A robot's elbow swings on short axles like this one, which joins an ear of the upper arm to a bearing in the lower arm's head and takes 16 kN across its axis. Outward from the arm's middle plane, the taper roller bearing (40 × 68 × 19 mm) fills 48 to 67 mm and is preloaded inward through a 0.5 mm shim, a 50 × 68 × 8 mm seal lies at 69 to 77 mm, and the ear's 70 mm bore runs from 82 to 108 mm, where six M8 threads on a 90 mm circle open into a recess 116 mm across and 14 mm deep. The bearing must be greased from outside, and the axle drawn out for service; 400 are made yearly.

The axle must push a bearing inward, so it goes in from outside and is drawn home by a flange, 108 mm across and 10 mm thick. It is turned from 42CrMo4, with seats and seal track ground.

The steps grow outward, so every neighbour can be passed: 40.04 mm in the bearing, 50 mm under the seal and 69.92 mm in the ear. The first shoulder, at 67.5 mm, presses on the shim.

Bending is mild. At the end of the 50 mm step, 16 kN at a 23 mm lever gives 30 MPa, so the bearing and not the strength sets the size.

A well 54 mm wide and 28 mm deep shelters an M6 grease nipple. From there a 4 mm hole leads to the inner end, behind the bearing. Two M8 threads in the flange take jacking screws.

CAD program (CadQuery, mm):

```python
"""Elbow stub."""

import math
import cadquery as cq

SLIP = -0.04
SHIM = 0.5  # chosen at assembly to preload a pair of taper roller bearings
PITCH = {3: 0.5, 4: 0.7, 5: 0.8, 6: 1, 8: 1.25, 10: 1.5, 12: 1.75, 16: 2, 20: 2.5}
CLEAR = {3: 3.4, 4: 4.5, 5: 5.5, 6: 6.6, 8: 9, 10: 11, 12: 13.5, 16: 17.5, 20: 22}
TAPERS = {"30204": (20, 47, 15.25, 12, 14, 0.35, 6.3, 14), "30205": (25, 52, 16.25, 13, 15, 0.37, 6.3, 16), "32004": (20, 42, 15, 12, 15, 0.37, 5.2, 15),
          "32008": (40, 68, 19, 14.5, 19, 0.37, 6.6, 22), "32918": (90, 125, 23, 18, 23, 0.34, 8.2, 32), "32924": (120, 165, 29, 23, 29, 0.35, 10.5, 32)}


def cone_seat(bore):
    """A press fit under a taper roller bearing's cone: 0.04 over at this 40 mm seat, which lies within p6."""
    return bore + (0.025 if bore <= 25 else 0.04)


def polar(radius, angle):
    return radius * math.cos(math.radians(angle)), radius * math.sin(math.radians(angle))


def ring(pcd, count, start=0):
    return [polar(pcd / 2, start + 360 * k / count) for k in range(count)]


STUB_SCREWS, STUB_JACKS, STUB_SHOULDER, STUB_FLANGE, STUB_WELL = ring(90, 6), ring(90, 2, 30), 67, 108, 90
ELBOW_SEAL = (50, 68, 8)
EAR_INSIDE = 82


def tap_drill(size, pitch):
    return round(size - pitch + 0.01, 1)


bore, _, width = TAPERS["32008"][:3]
edge = 1  # lead-in chamfers
bottom, top = STUB_SHOULDER - width, STUB_FLANGE + 10
seat_r, seal_r, spigot_r, flange_r, well_r = cone_seat(bore) / 2, ELBOW_SEAL[0] / 2, 70 / 2 + SLIP, 108 / 2, 54 / 2

# the turned stub, with the well in its flange
part = (
    cq.Workplane("XZ")
    .polyline([
        (0, bottom),
        (seat_r - edge, bottom), (seat_r, bottom + edge), (seat_r, STUB_SHOULDER + SHIM),
        (seal_r - edge, STUB_SHOULDER + SHIM), (seal_r, STUB_SHOULDER + SHIM + edge), (seal_r, EAR_INSIDE - 2),
        (spigot_r - edge, EAR_INSIDE - 2), (spigot_r, EAR_INSIDE - 2 + edge), (spigot_r, STUB_FLANGE),
        (flange_r - edge, STUB_FLANGE), (flange_r, STUB_FLANGE + edge), (flange_r, top - edge), (flange_r - edge, top),
        (well_r + edge, top), (well_r, top - edge), (well_r, STUB_WELL),
        (0, STUB_WELL),
    ])
    .close()
    .revolve(360, (0, 0), (0, 1))
)

# screw and jacking holes through the flange
flange_face = cq.Workplane("XY", origin=(0, 0, top))
part = part.copyWorkplane(flange_face).pushPoints(STUB_SCREWS).hole(CLEAR[8], 11)
part = part.copyWorkplane(flange_face).pushPoints(STUB_JACKS).hole(8, 13)

# M6 in the floor of the well
core = tap_drill(6, PITCH[6])
thread_end = STUB_WELL - 7
drill_end = thread_end - 2 * PITCH[6]
tapped = (
    cq.Workplane("XZ")
    .polyline([
        (0, STUB_WELL), (6 / 2, STUB_WELL), (6 / 2, thread_end), (core / 2, thread_end), (core / 2, drill_end),
        (0, drill_end - core / 2 / math.tan(math.radians(70))),
    ])
    .close()
    .revolve(360, (0, 0), (0, 1))
)
part = part.cut(tapped)

# grease goes in behind the bearing, and out under the seal's lip
grease = cq.Workplane("XY", origin=(0, 0, bottom)).circle(4 / 2).extrude(thread_end - bottom)
part = part.cut(grease)

result = part
```
